At the positive end of the battery, one part gathers three plates and takes 85 A up through the lid to the terminal. Heights are from its underside, and x and y from the middle of the lug row.

- Lugs 1.6 mm thick and 8 mm wide stand at x = -4.53, 0 and 4.53 mm, and enter 2.5 mm from below. The cell walls are at x = ±8.3 mm.
- The lid has a 6.2 mm hole at x = 0.5, y = 1.7 mm, from 5.85 to 7.35 mm up.
- An O-ring, 6 x 1.5 mm, lies above it in an 8.3 mm bore, with its middle 8.1 mm up.
- The terminal's sleeve comes down over the part. Its bore narrows to 6 mm at 23.85 mm, then opens to 7.6 mm at the top, 26.85 mm up. The two are melted together there.

Make 300,000 a year. The foundry has no lead yet, so this build proves fit and not life in acid.

Bar and post are one casting, poured onto the lugs, so there is no joint between them to make or to heat up. It is zinc, the metal at hand, which the battery's sulfuric acid attacks at once, giving off hydrogen that a spark can set off. This build must therefore stay dry: before any acid goes in, this part and all other zinc in the battery must be cast in lead instead.

The bar measures 16.2 x 10.5 x 4.5 mm and covers the lugs by 2 mm. A round pad 8 mm across widens it under the post, which stands off centre, and a 0.5 mm fillet eases the corner.

The post tapers by 0.7 degrees, to leave the mould and enter ring and sleeve easily. It is 6 mm thick at the O-ring, where the 1.15 mm gap squeezes the cord by 23%. Under the weld it is 5.6 mm, or 24.8 mm², which gives 3.4 A/mm² at 85 A.

Its melted head fills the sleeve's countersink, from 6 to 7.6 mm across. The weld starts about 15 mm above the O-ring, which keeps the torch away from the rubber.

The model, in build123d:

```python
"""Positive post strap. An end strap; its post rises through the lid and the terminal's sleeve, and is fused at the top, far from the O-ring.
Names in _Z are heights above the battery's underside; the part's own underside, at STRAP_Z there, is the model's zero"""

from math import radians, tan
from build123d import *

DRAFT = 0.5
CAST_DRAFT = 1
GRID_DRAFT = 15
CELLS = 6
CELL_PITCH = 17.8
FLOOR = 2.2
REST_H = 0.8
RIM_Z = 108.5
GLUE_BED = 0.5
PLATE_H = 90
POSITIVES = 3
POSITIVE_T = 1.6
NEGATIVE_T = 1
STACK = 14.6  # over all the plates of a cell, from outer face to outer face
LUG_W = 8
LUG_H = 7
LUG_Y = 7.5
MAT_T = 1.35
FOLD_R = POSITIVE_T / 2
REST_Z = FLOOR + REST_H
PLATE_Z = REST_Z + MAT_T + FOLD_R
STRAP_L, STRAP_W, STRAP_T, STRAP_R, LUG_DIP = 16.2, 10.5, 4.5, 0.5, 2.5
POST_Y, POST_D, POST_PAD, POST_LEAD, POST_DRAFT, POST_STOCK, FUSED_D, FUSED_H = -5.8, 6, 8, 0.5, 0.7, 1.6, 7.6, 3
STRAP_Z = PLATE_Z + PLATE_H + LUG_H - LUG_DIP
LID_WALL = 2
RING_CORD = 1.5
SEAT_DEPTH = 4
GROOVE_Z = RIM_Z + GLUE_BED
WELL_Z = GROOVE_Z + LID_WALL
SEAT_Z = WELL_Z - SEAT_DEPTH
TERMINAL_X = 45
SLEEVE_BORE = 6
SLEEVE_TOP = 126.5
FUSED_Z = SLEEVE_TOP - FUSED_H
UP = (Align.CENTER, Align.CENTER, Align.MIN)


def row(count, pitch):
    """Evenly spaced places about zero."""
    return [(i - (count - 1) / 2) * pitch for i in range(count)]


def post_radius(z):
    """The tapered post has its named size at the O-ring."""
    return POST_D / 2 - (z - SEAT_Z - RING_CORD / 2) * tan(radians(POST_DRAFT))


def plate_places(count):
    """One polarity's plates in a cell, upright and evenly spaced."""
    return [Pos(x, 0, PLATE_Z) * Plane.YZ.location for x in row(count, (STACK - NEGATIVE_T) / POSITIVES)]


def bands(width, y0, y1, xs=(0,), mode=Mode.ADD):
    """Sketches a rectangle from y0 to y1 about each x."""
    with Locations(*[(x, (y0 + y1) / 2) for x in xs]):
        Rectangle(width, y1 - y0, mode=mode)


def drafted(amount, angle=DRAFT, mode=Mode.ADD, axis=Axis.Z):
    """Extrudes the last sketch along the axis; a positive angle narrows it on the way."""
    solids = []
    for prism in extrude(amount=amount, mode=Mode.PRIVATE).solids():
        base, *sides, _ = prism.faces().sort_by(axis, reverse=amount < 0)
        solids.append(prism.draft(sides, Plane(base.center(), z_dir=-base.normal_at()), angle))
    add(solids, mode=mode)


CELL_X = row(CELLS, CELL_PITCH)


def lugs(count, thickness):
    """The lugs of one polarity, as they stand in their strap."""
    with BuildPart() as lug:
        with BuildSketch():
            bands(LUG_W, PLATE_H, PLATE_H + LUG_H)
        drafted(thickness / 2, GRID_DRAFT)
        mirror(about=Plane.XY)
    with BuildPart() as tips:
        with Locations(*[Pos(0, 0, -STRAP_Z) * place for place in plate_places(count)]):
            add(lug.part)
    return tips.part


def post(top):
    """From the top of its strap up to a height"""
    with BuildPart() as pin:
        Cone(post_radius(STRAP_Z + STRAP_T), post_radius(top), top - STRAP_Z - STRAP_T, align=UP)
    return pin.part


count = POSITIVES
thickness = POSITIVE_T
way = 1
welded = True

x, y = way * (TERMINAL_X - CELL_X[-1]), POST_Y + LUG_Y
with BuildPart() as strap:
    with BuildSketch():
        RectangleRounded(STRAP_L, STRAP_W, STRAP_R)
        with Locations((x, y)):
            Circle(POST_PAD / 2)
    drafted(STRAP_T, CAST_DRAFT)
    add(Pos(x, y, STRAP_T) * post(FUSED_Z if welded else SLEEVE_TOP + POST_STOCK))
    fillet(strap.faces().filter_by(Plane.XY).sort_by(Axis.Z)[1].inner_wires().edges(), STRAP_R)
    if welded:
        with Locations((x, y, FUSED_Z - STRAP_Z)):
            Cone(SLEEVE_BORE / 2, FUSED_D / 2, FUSED_H, align=UP)
    else:
        chamfer(strap.edges().group_by(Axis.Z)[-1], POST_LEAD)
    add(lugs(count, thickness), mode=Mode.SUBTRACT)

result = strap.part
```
